A hand-driven bottle-top burette is held by a GL 45 union nut (45 x 4 thread), but its glass bottle has a 38-430 neck: 37.5 mm thread, 4.23 mm pitch, 28.5 mm bore, 24 mm from rim to shoulder. Design the adapter between them: it seats on the bottle's rim, offers a flat top from 32 to 43 mm diameter on which the nut clamps a swivel ring, leaves room for the nut down to 23.5 mm below that top, and lets tubes through that reach 13 mm from the axis. The nut is tightened by hand to about 2 N m, a 10 N push on the outlet 249 mm away tilts the joint with 2.5 N m, and vapour and drips of watery or alcoholic titrants, acids and bases up to 1 mol/L reach it at 15 to 40 C; we need 10,000 a year.

The adapter is a sleeve threaded inside and out, with a 4 mm land across its top. The land rests on the glass rim. The nut's clamp force runs from the land through the wall to the outer thread, so it closes within the adapter. Below it the skirt is 23.2 mm deep, 0.8 mm short of the shoulder, so the rim always seats first.

The 30 mm bore is wider than the bottle's own and clears the tubes by 2 mm. The GL 45 thread ends at a flange 24 mm below the top, which leaves the nut 0.5 mm.

PP stands up to these liquids and moulds cheaply at 10,000 a year. Two jaws form the outer thread and the inner one comes off an unscrewing core. The piece would turn with that core, so pins hold it in six blind dimples, 2.4 mm wide, in its underside. Without the 50.8 mm flange the skirt's end would be only 2.55 mm wide, too narrow for them.

CAD program (build123d, mm):

```python
"""Bottle adapter. GL 45 outside, 38-430 inside.

Heights count from a level 8.5 mm above the adapter's flat top; only RIM counts from the bottle's foot, which lies HEAD_Z below that level.
"""

from math import radians, tan
from build123d import *

HEAD_Z = 238
CUT = Mode.SUBTRACT
RIM = 225.5
NECK_D = 37.5
GL45_D = 45
GL45_BORE = 30
ADAPTER_LOW, ADAPTER_FLANGE, SEAT = -35.7, -32.5, -8.5


def outline(points, plane=Plane.XY):
    """A face through (u, v) points; a third number rounds that corner."""
    face = Face(Wire.make_polygon([p[:2] for p in points]))
    for u, v, r in (p for p in points if len(p) > 2):
        face = face.fillet_2d(r, [face.vertices().sort_by_distance((u, v))[0]])
    return plane * face


def turned(*points, on=Plane.XY):
    """The (radius, height) outline, revolved about the plane's normal."""
    return on * Solid.revolve(outline(points, Plane.XZ), 360, Axis.Z)


def post(d, start, end, on=Plane.XY, draft=0):
    """A round post along the plane's normal, d at its start and narrowing by its draft."""
    return turned((0, start), (d / 2, start), (d / 2 - abs(end - start) * tan(radians(draft)), end), (0, end), on=on)


rim, r = RIM - HEAD_Z, NECK_D / 2
with BuildPart() as part:
    add(turned((r + 1.2, ADAPTER_LOW), (25, ADAPTER_LOW), (25.4, ADAPTER_LOW + 0.8), (25.3, ADAPTER_FLANGE), (GL45_D / 2, ADAPTER_FLANGE), (GL45_D / 2, SEAT - 1),
               (GL45_D / 2 - 1, SEAT), (GL45_BORE / 2, SEAT), (GL45_BORE / 2, rim), (r, rim), (r, ADAPTER_LOW + 1.2)))
    with PolarLocations(22.4, 6):  # dimples that hold it while the core unscrews
        add(post(2.4, ADAPTER_LOW, ADAPTER_LOW + 1.2, draft=3), mode=CUT)

result = part.part
```
